Design the arm that turns a gearmotor's rotation into a push on a sliding contact unit. Take the shaft's axis and the face of the motor's bracket as datums.

- Shaft: 6 mm, with a flat 2.5 mm from the axis; it ends 7.5 mm out from the bracket.
- A roller, 8 mm in diameter and 4 mm wide, turns on the side away from the motor, 17 mm from the axis. Its pin comes with a 4.03 mm shank, 4.7 mm long, to be pressed in.
- The arm starts pointing to the rear, 34.6° above level, and swings over the top until it points straight forward. There its underside must land on a 3 mm stop pin, whose centre is 14.5 mm forward of the axis and 6.95 mm below it. The stop pin reaches 5.5 mm out from the bracket.
- The part that the roller pushes comes within 8.2 mm of the bracket, and the sliding unit's side plate, which passes beside the hub, within 8 mm. Nothing may swing beyond 24 mm from the axis.

The roller pushes with up to 50 N in use, and with all that the motor's limit of 0.68 N m gives if the sliding unit jams. The arm must come off for repair. 400 a year.

The room along the shaft sets the thickness. A 7 mm plate lies between 0.5 and 7.5 mm from the bracket, ends flush with the shaft and clears the pushed part by 0.7 mm and the side plate by 0.5 mm. It is milled from 6061-T6.

The hub is 15 mm wide. An M3 set screw goes in through its side at mid-thickness onto the shaft's flat. From the hub's edge to the flat is 7.5 - 2.5 = 5 mm, so a 5 mm screw sits flush. To leave the shaft the arm must slide 7 mm, and the sliding unit bars that in place. For repair the bracket is therefore unscrewed and lifted out with motor and arm; the arm then comes off when the set screw is loosened.

From the hub the arm tapers to 8 mm at its tip, 21.5 mm from the axis. The taper also makes the stop: 14.5 mm along the arm, its flank lies 1.5 mm from the stop pin's centre, which is the pin's radius, when the arm points straight forward.

The roller's pin goes into a 4 mm hole with a small lead-in on the roller's side. Across the hub, less bore and screw hole, 680 N mm / 151 mm³ gives about 5 MPa, so strength doesn't govern.

CAD program (build123d, mm):

```python
"""Crank. Drawn about its axis, level and pointing to the rear (+Y), with the bracket's face at x = 53.5; a set screw holds it on the flat of the gearmotor's shaft."""

import math
from build123d import *

PIN_D = 4
CRANK_X = 46
CRANK_T = 7
THROW = 17
UP = (0, 0, 1)
LEFT = (-1, 0, 0)
RIGHT = (1, 0, 0)


def tan(degrees):
    return math.tan(math.radians(degrees))


def facing(point, way, x_dir=None):
    """A place whose z points that way."""
    return Location(Plane(origin=point, z_dir=way, x_dir=x_dir or ((0, 1, 0) if abs(way[0]) == 1 else (1, 0, 0))))


def outline(*corners, mode=Mode.ADD):
    """A polygon; a corner (u, v, r) is rounded."""
    area = sum(a[0] * b[1] - b[0] * a[1] for a, b in zip(corners, corners[1:] + corners[:1]))
    face = Face(Wire.make_polygon([c[:2] for c in (corners if area > 0 else corners[::-1])]))
    for u, v, radius in (c for c in corners if len(c) == 3):
        face = face.fillet_2d(radius, [face.vertices().sort_by_distance((u, v, 0))[0]])
    add(face, mode=mode)


def turned(*profile):
    """The solid that a profile of (radius, z) sweeps about z."""
    return Solid.revolve(Face(Wire.make_polygon([(r, 0, z) for r, z in profile])), 360, Axis.Z)


def bore(places, d, depth, lead_in=0.0, point=False):
    """Holes from each place inward, with a chamfer at the mouth and, if blind, the drill's point."""
    mouth = [(d / 2 + lead_in, 0), (d / 2, -lead_in)] if lead_in else [(d / 2, 0)]
    with Locations(*places):
        add(turned((0, 0), *mouth, (d / 2, -depth), (0, -depth - (d / 2 * tan(20) if point else 0))), mode=Mode.SUBTRACT)


CRANK_HUB = 15
GEAR_MOTOR = dict(d=28, gearbox=33, can=38, shaft=6, reach=16, flat=12, boss=16)

with BuildPart() as crank:
    with BuildSketch(Plane.YZ.offset(CRANK_X)):
        hub, eye = CRANK_HUB / 2, 4.5
        outline((-hub, -hub, 4), (4, -hub, 6), (THROW + eye, 0.5 - eye, 3.5), (THROW + eye, eye - 0.5, 3.5), (4, hub, 6), (-hub, hub, 4))
    extrude(amount=CRANK_T)
    bore([facing((CRANK_X + CRANK_T, 0, 0), RIGHT)], GEAR_MOTOR["shaft"], CRANK_T, 0.3)
    bore([facing((CRANK_X, THROW, 0), LEFT)], PIN_D, CRANK_T, 0.2)
    bore([facing((CRANK_X + CRANK_T / 2, 0, hub), UP)], 3, hub)

result = crank.part
```
